Each landing gear spring is a flat leaf 100 mm wide, clamped to the craft's frame at two places. Between frame and leaf belongs a seat, which is your part. Twelve a year.

From the seat's centre, with x along the craft: the frame offers a welded face of 6061 tube, 40 mm wide in y. At the rear gear it is the open end of an upright tube with 4 mm walls, 120 mm long in x; at the front gear it ends 15 mm ahead of the centre. On the other side lies a rubber liner, 100 mm in x and 70 mm in y, then the leaf. A clamping bridge spans the leaf, with its slot 101 mm wide in x, and pulls down on your seat with four M8 bolts. A loose 10 mm locating pin in the liner's centre must not escape toward the frame.

A hard landing pulls each rear bridge away from the frame with about 5 kN, and presses the front leaf onto its seats. Dirt and some damp are normal.

The bolts must clear both the leaf and the tube, and that sets their pattern. At 59 mm in x their 9 mm holes stay 4 mm outside the bridge's slot. At 32 mm in y a 13 mm bolt head still clears the tube's side by 5.5 mm. With 7.5 mm of metal outside each hole, the seat becomes 142 × 88 mm.

The pull bends the plate over the tube's edge, 12 mm from the bolts. Each bolt takes 1,250 N and stands at an end of the rear tube, so it bends only the strip beside it: its 13 mm head and 12 mm more to either side, cut short by the plate's end, make 30 mm. At 8 mm thickness that is 1,250 × 12 / (30 × 8² / 6) = 47 MPa, against 66 MPa allowed beside a weld. At the front gear two of the bolts stand 44 mm ahead of the tube's end, so a landing on one wheel is to be tested there.

It is 6061-T6, to weld to the tube, laser-cut flat and deburred so that the bridge beds fully on it. The centre stays undrilled: the plain face shuts the pin in.

The part in build123d (millimetres):

```python
"""Clamp pad."""

from functools import cache
from build123d import *

Z = Vector(0, 0, 1)
CLEAR = {3: 3.4, 4: 4.5, 5: 5.5, 6: 6.6, 8: 9, 10: 11}  # ISO 273 clearance holes
PAD = (142, 88, 8)
CLAMP_BOLTS = (118, 64)


def plate(corners, thickness, radius, holes=()):
    """A flat piece on z = 0 with rounded corners; holes are (x, y, diameter)."""
    with BuildPart() as flat:
        with BuildSketch() as outline:
            with BuildLine():
                Polyline(*corners, close=True)
            make_face()
            if radius:
                fillet(outline.vertices(), radius)
            for x, y, d in holes:
                with Locations((x, y)):
                    Circle(d / 2, mode=Mode.SUBTRACT)
        extrude(amount=thickness, dir=Z)
    return flat.part


def oblong(length, width, x=0, y=0):
    return [(x + s * length / 2, y + t * width / 2) for s, t in ((-1, -1), (1, -1), (1, 1), (-1, 1))]


def sized(points, d):
    return [(x, y, d) for x, y in points]


@cache
def make_clamp_pad():
    return plate(oblong(*PAD[:2]), PAD[2], 6, sized(oblong(*CLAMP_BOLTS), CLEAR[8]))


result = make_clamp_pad()
```
